- Two of these hang a power unit in a 19 inch rack by its front posts alone. The installer fits them, at the front or the rear end of the case, and either piece must suit either side.
- Case: 444 mm wide, 44 high, 368 deep; at most 6 kg, with its weight near mid-depth.
- Case fixings, on each side: four M4 threads, 55 and 80 mm from the end face, 12 mm above and below mid-height. The same pattern repeats from the other end.
- Rack: 482.6 mm over both ears; holes 465.1 mm across and 31.75 mm apart in height, centred on the case. The ears' faces are flush with the end of the case.
- The posts stand 450 mm apart, and the unit slides in between them.
- 1U spacing, 44.45 mm, with units above and below.
- 10,000 a year.

Only 3 mm lies between case and post, so the leg is 2 mm DC01 steel and its four M4 screws are countersunk flush. The countersinks are 1.4 mm deep, which would leave almost a knife edge in a 1.5 mm leg.

The load agrees with 2 mm. Half of 6 kg at 184 mm gives 5.4 N m, or 170 N at the lower rack screw, while the ear's top presses on the post. That screw sits 7.5 mm beyond the bend, and half the ear's height carries it: 170 × 7.5 / 14.5 mm³ is about 88 MPa. In 1.5 mm sheet it would be near 170 MPa, above the steel's minimum yield of 140.

The piece is a simple angle: a 90 mm leg and an ear reaching 19.3 mm from the case. It is 43.6 mm high and symmetrical about mid-height, so one shape serves left and right. The rack holes are slots, 8 × 6.8 mm, long across the rack, to take up scatter between posts.

At 10,000 a year a progressive die pays. Free corners are rounded to 3 mm; tumbling and powder coat follow.

CAD program (OpenSCAD, mm):

```openscad
// Rack bracket. The leg lies on z = 0, the ear's face on x = 0.

$fn = 96;

WIDTH = 444;
RACK_PANEL = 482.6;
RACK_HOLES = 465.1;
RACK_RISE = 31.75;
BRACKET_T = 2;
BRACKET_R = 1;
BRACKET_L = 90;
BRACKET_H = 43.6;
BRACKET_CORNER = 3;
EAR_W = (RACK_PANEL - WIDTH) / 2;
RACK_SLOT_L = 8;
RACK_SLOT_W = 6.8;
BRACKET_SCREWS = [for (y = [55, 80], z = [-12, 12]) [y, z]];  // from the ear's face and mid-height

sink = 7.5;  // M4 countersink
hole = 4.7;  // its hole
eps = 0.01;

// Rectangle from the origin, with the corner at the origin rounded
module bend(size, r) {
    hull() {
        translate([r, r]) circle(r);
        translate([r, 0]) square([size.x - r, size.y]);
        translate([0, r]) square([size.x, size.y - r]);
    }
}

module profile() {
    difference() {
        bend([BRACKET_L, EAR_W], BRACKET_R + BRACKET_T);
        translate([BRACKET_T, BRACKET_T]) bend([BRACKET_L, EAR_W], BRACKET_R);
    }
}

// Outline of the leg or the ear, with its two free corners rounded
module outline(length) {
    hull() {
        translate([-eps, -BRACKET_H / 2]) square([1, BRACKET_H]);
        for (s = [-1, 1])
            translate([length - BRACKET_CORNER, s * (BRACKET_H / 2 - BRACKET_CORNER)])
                circle(BRACKET_CORNER);
    }
}

// Stands a drawing up on the ear: its x runs along z, its thickness from x = 0
module on_ear(thickness) {
    translate([thickness + eps, 0, 0])
        rotate([0, -90, 0])
            linear_extrude(thickness + 2 * eps) children();
}

module slots() {
    on_ear(BRACKET_T)
        for (s = [-1, 1])
            translate([(RACK_HOLES - WIDTH) / 2, s * RACK_RISE / 2])
                hull()
                    for (e = [-1, 1])
                        translate([e * (RACK_SLOT_L - RACK_SLOT_W) / 2, 0])
                            circle(d = RACK_SLOT_W);
}

module screw_hole() {
    translate([0, 0, -eps]) cylinder(h = BRACKET_T + 2 * eps, d = hole);
    // 90 degree countersink
    translate([0, 0, BRACKET_T - sink / 2])
        cylinder(h = sink / 2 + eps, r1 = 0, r2 = sink / 2 + eps);
}

module bracket() {
    difference() {
        intersection() {
            rotate([90, 0, 0])
                linear_extrude(BRACKET_H + 2 * eps, center = true) profile();
            translate([0, 0, -eps])
                linear_extrude(EAR_W + 2 * eps) outline(BRACKET_L);
            on_ear(BRACKET_L) outline(EAR_W);
        }
        slots();
    }
}

difference() {
    bracket();
    for (p = BRACKET_SCREWS) translate(p) screw_hole();
}
```
